When a needle pierces a vial's cap, it pushes the sample tray down with 30 N at 180 mm from the tray's axis. Please design the post that backs the tray, 125 mm from that axis.

It stands on a 2 mm steel cover whose top is 53 mm above the bench. The cover has a 6.6 mm hole there, reachable from below. The tray's underside runs at 119 mm. Between post and tray sits a bought nylon hexagon screw, M6 x 16 with a 4 mm head, locked by a 3 mm thin nut. It is set to 0.3 mm below the tray with a feeler gauge, and it must be possible to lower it by a millimetre.

Spilt solvent may run down the post. Yearly need: 300.

Taking the tray as hinged at its axis, the post carries 30 x 180 / 125 = 43 N. Any metal bar would bear that, so setting the glide decides the shape.

Head, gap and locknut need 7.3 mm under the tray. I make the post 57 mm tall, with its top at 110 mm. That leaves 1.7 mm to lower the glide. The upper M6 thread is 14 mm deep: the screw reaches 11.3 mm in as set and 13 mm when fully lowered. The lower end has the same thread, for a screw from below the cover.

Tightening the locknut would turn the post on its single screw. Two flats, 17 mm apart and 10 mm high, let a spanner hold it. They start 6.5 mm above the cover.

The post is turned in two chuckings from 19 mm bright bar, and the flats are milled. Stainless 303 cuts freely and needs no coating against spills.

CAD program (FreeCAD, mm):

```python
"""Thrust post. Backs the tray against the needle's thrust. Its foot lies on z = 0, the cover's top, 53 above the bench."""

import FreeCAD as App
import Part
from FreeCAD import Vector

Z = Vector(0, 0, 1)
PITCH = {2.5: 0.45, 3: 0.5, 4: 0.7, 5: 0.8, 6: 1, 8: 1.25, 12: 1.75, 16: 2}
POST_TOP = 110
THRUST_POST_D = 19
POST_THREAD = 6
POST_TAPPED = 14
BEAM_TOP = 53
THRUST_FLATS, THRUST_FLATS_Z = 17, (59.5, 69.5)


def block(x, y, z):
    """A box between three pairs of limits."""
    return Part.makeBox(abs(x[1] - x[0]), abs(y[1] - y[0]), abs(z[1] - z[0]), Vector(min(x), min(y), min(z)))


def tapped(shape, d, point, way, depth):
    """Blind threads, with the tap drill's hole running on below them."""
    shape = shape.cut(Part.makeCylinder(d / 2, depth, point, way))
    return shape.cut(Part.makeCylinder((d - PITCH[d]) / 2, depth + 3 * PITCH[d], point, way))


def turned(*profile):
    """Revolves a half section (radius, z) about Z."""
    points = [Vector(u, 0, z) for u, z in profile]
    face = Part.Face(Part.makePolygon(points + points[:1]))
    return face.revolve(Vector(0, 0, 0), Z, 360)


top, r = POST_TOP - BEAM_TOP, THRUST_POST_D / 2
piece = turned((0, 0), (r - 0.5, 0), (r, 0.5), (r, top - 0.5), (r - 0.5, top), (0, top))
piece = tapped(piece, POST_THREAD, Vector(0, 0, 0), Z, POST_TAPPED)
piece = tapped(piece, POST_THREAD, Vector(0, 0, top), Vector(0, 0, -1), POST_TAPPED)
for s in (-1, 1):
    # the cutter reaches 1 past the post's side
    piece = piece.cut(block((s * THRUST_FLATS / 2, s * (r + 1)), (-r, r), [z - BEAM_TOP for z in THRUST_FLATS_Z]))

result = piece.removeSplitter()
Part.show(result)
```
